An electric hydraulic pump of 3 kW stands on the open deck of a site machine and needs a cover against rain and knocks. It must let the motor's heat out. People lay wet tools on top, and one fitter has to lift it off alone.

The datum is the middle of four pillars on the deck, at ±232 mm along and ±108 mm across. They are 16 mm thick and 158 mm high, with M6 threads in their tops. The pump set lies between -213 and +213 mm along and between -123 and +97 mm across, and is 150 mm high. On the -123 side a mast brace passes at -133 mm.

An emergency stop stands 165 mm behind the datum and 62 mm to the other side. Its collar is 63 mm in diameter and ends 163 mm above the deck; the knob above it is 60 mm. It must stay in reach, and stay put when the cover comes off. 40 a year.

This is an open box turned upside down, so one folded sheet makes it. In 2 mm aluminium 5052-H32 it is light enough for one person, and the alloy takes the bends and the embossing.

The box is 510 × 262 mm outside, which leaves 2 mm to the brace. It is 160 mm high: the top lies on the pillars at 158 mm, 8 mm above the pump set, and four M6 screws hold it.

A 66 mm hole clears the stop's collar by 1.5 mm and passes over the knob, so the cover lifts straight off while the switch stays on the deck. Both end walls have eight upright slots of 30 × 12 mm, so air can cross from end to end.

The top is embossed with 1.2 mm lozenges, turned alternately by 90°, to give wet tools grip. They leave flats round the screws and the stop. Holes and tread are punched in the flat sheet before folding.

The part in build123d (millimetres):

```python
"""Pump hood."""

from functools import cache
from math import hypot
from build123d import *

CLEAR = {3: 3.4, 4: 4.5, 5: 5.5, 6: 6.6, 8: 9, 10: 11, 12: 13.5, 16: 17.5}  # clearance holes of metric screws
COVER_T, TREAD, TREAD_PITCH = 2, (22, 4, 1.2), 34  # tread: length, width and height of a lozenge
COVER_SLOT = (30, 12)
HOOD, HOOD_AT = (510, 262, 160), (405, 268)
HOOD_SCREWS = [(x, y) for x in (-232, 232) for y in (-108, 108)]
STOP_AT = (240, 330)
STOP_BODY = 60
ADD, CUT = Mode.ADD, Mode.SUBTRACT


def block(x, y, z, r=0, mode=ADD):
    """A block between two x, two y and two z, its upright edges rounded by r."""
    with BuildSketch(Plane.XY.offset(min(z))) as plan:
        with Locations((sum(x) / 2, sum(y) / 2)):
            RectangleRounded(abs(x[1] - x[0]), abs(y[1] - y[0]), r) if r else Rectangle(abs(x[1] - x[0]), abs(y[1] - y[0]))
    extrude(plan.sketch, abs(z[1] - z[0]), mode=mode)


def holes(d, points):
    with Locations(*points):
        Hole(d / 2)


def tray(length, width, t, flanges):
    """Folded sheet: a floor on z = 0 with flanges {heading: height} turned up at its edges; inside radius t, corners left open."""
    reach = {0: length / 2, 90: width / 2, 180: length / 2, 270: width / 2}
    flat = {a: reach[a] - 2 * t * (a in flanges) for a in reach}
    block((-flat[180], flat[0]), (-flat[270], flat[90]), (0, t))
    for a, height in flanges.items():
        left, right = (a + 90) % 360, (a + 270) % 360
        edge = Plane.XZ.rotated((0, 0, a))
        with BuildSketch(edge.offset(-flat[left])) as bend:
            with Locations((flat[a], 2 * t)):
                Circle(2 * t)
                Circle(t, mode=CUT)
                Rectangle(2 * t, 2 * t, align=(Align.MIN, Align.MAX), mode=Mode.INTERSECT)
        extrude(bend.sketch, flat[left] + flat[right])
        with BuildSketch(edge.offset(-flat[left])) as wall:
            with Locations((reach[a] - t, 2 * t)):
                Rectangle(t, height - 2 * t, align=(Align.MIN, Align.MIN))
        extrude(wall.sketch, flat[left] + flat[right])


def tread_pattern(length, width, keep_clear):
    """Lozenges (x, y, angle) that alternate by 90 degrees; keep_clear lists (x, y, radius) that stay flat."""
    columns, rows = int((length - 56) // TREAD_PITCH) + 1, int((width - 56) // TREAD_PITCH) + 1
    grid = [((i - (columns - 1) / 2) * TREAD_PITCH, (j - (rows - 1) / 2) * TREAD_PITCH, 45 + 90 * ((i + j) % 2)) for i in range(columns) for j in range(rows)]
    return [g for g in grid if all(hypot(g[0] - x, g[1] - y) > r for x, y, r in keep_clear)]


def emboss_tread(pattern):
    """Presses the lozenges out of a tray's floor, toward -z."""
    length, width, height = TREAD
    with BuildPart(mode=Mode.PRIVATE) as lozenge:
        with BuildSketch():
            SlotOverall(length + 2 * height, width + 2 * height)
        extrude(amount=-height, taper=45)
    for z, mode in ((0, ADD), (COVER_T, CUT)):
        with Locations(*[Location((x, y, z), (0, 0, angle)) for x, y, angle in pattern]):
            add(lozenge.part, mode=mode)


STOP_IN_HOOD = (STOP_AT[0] - HOOD_AT[0], HOOD_AT[1] - STOP_AT[1])
HOOD_TREAD = tread_pattern(*HOOD[:2], [(x, y, 24) for x, y in HOOD_SCREWS] + [(*STOP_IN_HOOD, 52)])
HOOD_VENTS = [(y, z) for y in (-80, -50, -20, 10) for z in (48, 92)]


@cache
def make_pump_hood():
    """Drawn upside down, tread toward -z: z = 0 is the top's upper face, 160 above the deck, and +y is the side of the mast brace, the brief's minus side."""
    length, width, height = HOOD
    with BuildPart() as p:
        tray(length, width, COVER_T, dict.fromkeys((0, 90, 180, 270), height))
        with BuildSketch(Plane.YZ) as slots:
            with Locations(*HOOD_VENTS):
                SlotOverall(*COVER_SLOT, rotation=90)
        extrude(slots.sketch, length, both=True, mode=CUT)
        holes(CLEAR[6], HOOD_SCREWS)
        holes(STOP_BODY + 6, [STOP_IN_HOOD])
        emboss_tread(HOOD_TREAD)
    return p.part


result = make_pump_hood()
```
